Three hinged fingers pick up chessmen; a central cam opens them and springs shut them. One finger design serves all three places, so 60,000 a year. Give r from the gripper's axis and z from the arm's underside.

The hinge axis is tangential, at r = 13, z = -4.5, in notches 2.2 mm wide, open at the top. The frame closes them at z = -3.4; over each finger it has a pocket up to z = -2.1, 4.8 mm wide, from r = 9.8 to 16.2. The cheeks that carry them stand from 2.3 to 3.9 mm either side of the finger's middle. The cam, at z = -11.7 to -9.7, has a radius of about 7 mm and moves its follower by 0.9 mm. A coil spring, 3.4 mm outside in 0.5 mm wire, pushes inward at z = -9.4 with 10 to 13 N; its inner end belongs at r = 14.5. The housing's floor, z = -13 to -11.2, is sunk to z = -12 within r = 10.7 to clear the cam, and has a slot from r = 7.3 to 17.5, 4.6 mm wide.

A soft tip from z = -41 to -51.5 must stay on in use yet be replaceable. Below z = -25 keep within r = 14, as men stand on the next squares, 23 mm away.

Spring and cam set the force: 10 N at 4.9 mm below the hinge gives about 1.1 N at a man held 44 mm below it. Strength is easy, so I look for a stiff, cheap piece with its pivots moulded on. Glass-filled nylon does that.

The finger is 4.2 mm thick and symmetrical about its middle plane, where the mould parts. The 2 mm trunnions, 7.8 mm over their ends, lie along the mould's opening and need no slide. Each carries about 4.5 N at 1 mm, or 6 MPa in bending.

A blunt nose at r = 7.1 rides on the cam, and a 2.2 mm peg holds the spring. The spring bears on the finger's back at r = 14.5. Just below the housing the finger reaches out to r = 17; from z = -25 down it narrows to r = 9 to 13.2 and passes the neighbours. Grooves from both sides leave a 1.8 mm web. The shoulder outside them is still solid, 4.2 mm thick and up to 4.9 mm wide, so it cools slowly and may hold voids. It must be grooved to the same web, at r = 13.3 to 15.3 from z = -15.5 to -22, which leaves walls of about 1.2 mm or more.

The end is a barbed tang, 2.6 mm thick, with a neck 0.4 mm deep, over which the soft tip snaps.

The model, in OpenSCAD:

```openscad
// Finger. Lying on its side: x outward and y up from its trunnions.

$fn = 96;
eps = 0.01;

COLLAR_BOTTOM = -13;
FINGER_PIVOT = [13, -4.5];
FINGER_THICK = 4.2;
TRUNNION = [2, 7.8];  // diameter and overall length
FINGER_INNER = 9;
FINGER_WAIST = 13.2;
FINGER_OUTER = 17;
FINGER_STEP = -23;
TIP_TOP = -41;
TANG = [10.2, 12.6, -49];  // inner side, outer side and end
TANG_NECK = [0.4, 3];  // the neck's depth and length; the tip snaps into it
TANG_THICK = 2.6;
FOLLOWER = [7.1, -10.8];  // radius and height of the nose that rides on the cam
SPRING_D = 3.4;
SPRING_WIRE = 0.5;
SPRING_ENDS = [14.5, 22.9];
SPRING_Z = -9.4;

// How far a face with that draft leans over that height.
function run(height, angle) = abs(height) * tan(angle);

// An upright slot that widens by the draft from z0 to z1, and on past z1 by eps.
module groove(length, width, z0, z1, draft) {
    hull()
        for (y = [-1, 1] * (length - width) / 2)
            translate([0, y, z0])
                cylinder(h = z1 - z0 + eps,
                         r1 = width / 2 - run(z1 - z0, draft),
                         r2 = width / 2 + run(eps, draft));
}

// The barbed end of a finger as (r, z), from the inner side round to the outer.
module tang_outline() {
    inner = TANG[0];
    outer = TANG[1];
    end = TANG[2];
    depth = TANG_NECK[0];
    length = TANG_NECK[1];
    side = [[depth, TIP_TOP + eps], [depth, TIP_TOP - length], [0, TIP_TOP - length],
            [0, end + 0.8], [0.5, end]];
    polygon(concat(
        [for (p = side) [inner + p[0], p[1]]],
        [for (i = [len(side) - 1 : -1 : 0]) [outer - side[i][0], side[i][1]]]
    ));
}

back = SPRING_ENDS[0];
nose = FOLLOWER[0];
level = FOLLOWER[1];
outline = [
    [11, FINGER_PIVOT[1]],
    [11, level + 3],
    [nose, level + 0.4],
    [nose, level - 0.4],
    [10.4, level - 1.4],
    [10.4, COLLAR_BOTTOM - 0.6],
    [FINGER_INNER, COLLAR_BOTTOM - 1.4],
    [FINGER_INNER, TIP_TOP],
    [FINGER_WAIST, TIP_TOP],
    [FINGER_WAIST, FINGER_STEP - 2],
    [FINGER_OUTER - 0.6, FINGER_STEP],
    [FINGER_OUTER, COLLAR_BOTTOM - 0.5],
    [back, COLLAR_BOTTOM - 0.5],
    [back, SPRING_Z + 2.2],
    [15, FINGER_PIVOT[1]]
];

module finger() {
    difference() {
        union() {
            linear_extrude(height = FINGER_THICK, center = true) {
                translate(-FINGER_PIVOT) polygon(outline);
                circle(r = 2);
            }
            linear_extrude(height = TANG_THICK, center = true)
                translate(-FINGER_PIVOT) tang_outline();
            cylinder(h = TRUNNION[1], d = TRUNNION[0], center = true);
            // the peg that holds the spring
            translate([back - FINGER_PIVOT[0] - eps, SPRING_Z - FINGER_PIVOT[1], 0])
                rotate([0, 90, 0])
                    cylinder(h = 2.5 + eps, r = SPRING_D / 2 - SPRING_WIRE - 0.1);
        }
        // grooved from both sides to a 1.8 mm web; the shoulder outside the grooves stays solid
        for (side = [0, 1])
            mirror([0, 0, side])
                translate([(FINGER_INNER + FINGER_WAIST) / 2 - FINGER_PIVOT[0], -22.5, 0])
                    groove(22, 2, 0.9, FINGER_THICK / 2, 3);
    }
}

finger();
```
